A bolt hole in the heel of a prosthetic foot must be shut against water and sand, yet open for a hex key at service. With the heel's sole on the hole's axis as datum, the hole is 20 mm wide and narrows by 0.6° a side, in rubber of 55 Shore A. A recess 23.4 mm wide and 1.5 mm deep surrounds its mouth. On one side a notch 6 mm wide and 2.5 mm deep, measured from the sole, runs from the hole to 4 mm beyond the recess's edge, and so lets a blade in under whatever fills the recess. A groove 20.7 mm across lies 6 mm up. The bolt's head, 16 mm in diameter, begins 14 mm up, and comes nearer whenever the heel is squeezed. Nothing may stand proud of the sole. A screwdriver will prise the closure out by its edge. It sees −10 to 45 °C, and 3,000 are made a year.

It has to seal by its own squeeze and survive being prised out, so I mould it in TPU, a soft and tough plastic.

A flange 23 mm wide and 1.5 mm thick fills the recess and sits flush. Above it stands a cup, 8.5 mm high and 19.6 mm across, with a 1.5 mm wall. The cup is 16.6 mm wide inside, so the bolt's 16 mm head can sink into it when the heel gives; a solid plug would be struck after 4 mm.

A bead 21.3 mm across snaps into the groove and stays squeezed by 0.3 mm a side, which makes the seal. It has to pass the bore with about 0.7 mm a side. The ramp going in is therefore a gentle 25° from the axis, and the one coming out 40°, so that it holds but can still be pulled.

In the mould the core draws first, which leaves the bead room to flex inward and strip without slides.

CAD program (OpenSCAD, mm):

```openscad
// Sole plug. A cup that shuts the bolt's bore. Its flange stops it flush with the sole, and its bead snaps into the bore's groove and seals there.

$fn = 96;

BORE_D = 20;  // the bolt's way in from the sole
PLUG_H = 10;
PLUG_WALL = 1.5;
PLUG_FLANGE_D = 23;
PLUG_PLAY = 0.4;
// the bead that seals: height over the sole, width of its crest, depth of its groove, and squeeze
BEAD_Z = 6;
BEAD_LAND = 1;
BEAD_CATCH = 0.4;
BEAD_SQUEEZE = 0.3;
BEAD_RAMPS = [25, 40];  // going in and coming out, in degrees from the axis
DRAFT = 0.6;
LEAN = tan(DRAFT);

// The radius of the bolt's way in, so far above the heel's sole.
function bore_r(height) = BORE_D / 2 - height * LEAN;

// Points [r, z] round the plug's bead or its groove, from the sole upward: a catch, the crest and a long ramp.
function bead_points(crest, root) =
    let (
        ramp_h = (crest - root) / tan(BEAD_RAMPS[0]),
        catch_h = (crest - root) / tan(BEAD_RAMPS[1]),
        low = BEAD_Z - BEAD_LAND / 2,
        high = BEAD_Z + BEAD_LAND / 2
    )
    [[root, low - catch_h], [crest, low], [crest, high], [root, high + ramp_h]];

outer = (BORE_D - PLUG_PLAY) / 2;
lean = PLUG_H * LEAN;
inner = outer - PLUG_WALL;
flange = PLUG_FLANGE_D / 2;
chamfer = PLUG_WALL / 3;
fillet = PLUG_WALL / 2;
wall_h = PLUG_H - PLUG_WALL;
wall_angle = atan(lean / wall_h);

// The plug's outside, from the axis out, with its top edge chamfered.
module body_section() {
    polygon([
        [0, 0], [flange, 0], [flange, PLUG_WALL], [outer, PLUG_WALL],
        [outer - lean + chamfer * sin(wall_angle), PLUG_H - chamfer * cos(wall_angle)],
        [outer - lean - chamfer, PLUG_H],
        [0, PLUG_H]
    ]);
}

// The cup's hollow, rounded at its floor and running out past the rim.
module hollow_section() {
    top = PLUG_H + 2 * fillet;
    top_r = inner + (top - PLUG_WALL) * lean / wall_h;
    offset(r = fillet) offset(delta = -fillet)
        polygon([[-inner, PLUG_WALL], [inner, PLUG_WALL], [top_r, top], [-top_r, top]]);
}

rotate_extrude() {
    difference() {
        body_section();
        hollow_section();
    }
    polygon(bead_points(bore_r(BEAD_Z) + BEAD_CATCH + BEAD_SQUEEZE, outer - lean));
}
```
